- Guides the left edge of a pickup hatch's clear plastic panel, which slides up and down behind a steel door.
- Datum: the line of the fixing studs on the door's inner face. x runs right, y to the rear; heights are from the floor.
- Studs: M4, 28.8 mm long, at heights 300, 510, 700 and 890.
- Panel: 8 mm thick, front face at y 3, edge at x 8. This edge travels between heights 312 and 903.
- A mirrored guide takes the right edge, where the panel comes down to 262; both should share one length.
- A rack on the panel's back reaches y 21. A 2 mm plate, held by the same studs, crosses behind the guides and must clear it.
- The motor pushes with up to 50 N, 182 mm to the right of the panel's middle. The panel is 301 mm tall at this edge.
- The door opening begins at x 29.
- No lubrication; 100 a year.

An off-centre push makes the panel tilt and press on its guides: 50 x 182 / 301 = 30 N at the edges. Such a panel jams only if friction exceeds about 301 / (2 x 182) = 0.83. Acetal runs dry far below that, so I use it without rollers.

A grooved acetal profile, sawn to length and drilled, needs no milling. It is 660 mm long, from height 255 to 915, and covers the travel on either side.

The groove is 8.8 mm wide, which gives the panel 0.4 mm on each face. Its bottom lies at x 7.4, so the edge has 0.6 mm of side play and sits 7 mm deep.

The section is 22 mm square. That depth puts the cross plate 1 mm behind the rack, and the studs still reach through the plate for their nuts. Four 4.5 mm holes take the studs, with 5 mm of material between hole and groove.

The part in build123d (millimetres):

```python
"""Left hatch guide."""

import math
from build123d import *

SKIN = 1.2
PANEL_Y = 4.2
PANEL_T = 8
PANEL_W = 392
GUIDE_D, GUIDE_Z, GUIDE_STUD_X, GUIDE_STUD_Z = 22, (255, 915), 204, (300, 510, 700, 890)
X, Y, Z = Vector(1, 0, 0), Vector(0, 1, 0), Vector(0, 0, 1)
AXES = {"X": X, "Y": Y, "Z": Z}
ADD = Mode.ADD
CUT = Mode.SUBTRACT


def across(axis, level):
    """The sketch plane square to an axis. Its coordinates are (y, z), (x, z) or (x, y)."""
    return {"X": Plane.YZ.offset(level), "Y": Plane.XZ.offset(-level), "Z": Plane.XY.offset(level)}[axis]


def on(axis, level, points):
    return [across(axis, level).from_local_coords(tuple(p)) for p in points]


def outline(corners):
    """A face from corners (u, v) or (u, v, radius)."""
    points, stops = [Vector(*c[:2]) for c in corners], []
    for k, (p, c) in enumerate(zip(points, corners)):
        a, b = (points[k - 1] - p).normalized(), (points[(k + 1) % len(points)] - p).normalized()
        r, half = sum(c[2:]), math.radians(a.get_angle(b)) / 2
        stops.append([p + a * (r / math.tan(half)), p + (a + b).normalized() * (r / math.sin(half) - r), p + b * (r / math.tan(half))] if r else [p])
    edges = []
    for here, ahead in zip(stops, stops[1:] + stops[:1]):
        if len(here) == 3:
            edges.append(Edge.make_three_point_arc(*here))
        if (ahead[0] - here[-1]).length > 1e-6:
            edges.append(Edge.make_line(here[-1], ahead[0]))
    return Face(Wire(edges))


def prism(axis, shape, start, end, mode=ADD):
    """Extrudes corners or a sketch along an axis."""
    extrude(across(axis, start) * (outline(shape) if isinstance(shape, list) else shape), amount=end - start, dir=AXES[axis], mode=mode)


def rounds(axis, points, d, start, end, mode=ADD):
    add([Solid.make_cylinder(d / 2, abs(end - start), Plane(p, z_dir=AXES[axis])) for p in on(axis, min(start, end), points)], mode=mode)


def holes(axis, points, d, start, end):
    rounds(axis, points, d, start, end, CUT)


GROOVE = (PANEL_Y - SKIN - 0.4, PANEL_Y - SKIN + PANEL_T + 0.4, GUIDE_STUD_X - PANEL_W / 2 - 0.6)
GUIDE_SECTION = [(-7, 0), (15, 0), (15, GROOVE[0]), (GROOVE[2], GROOVE[0]), (GROOVE[2], GROOVE[1]), (15, GROOVE[1]), (15, GUIDE_D), (-7, GUIDE_D)]

with BuildPart() as part:
    prism("Z", GUIDE_SECTION, *GUIDE_Z)
    holes("Y", [(0, z) for z in GUIDE_STUD_Z], 4.5, 0, GUIDE_D)

result = part.part
```
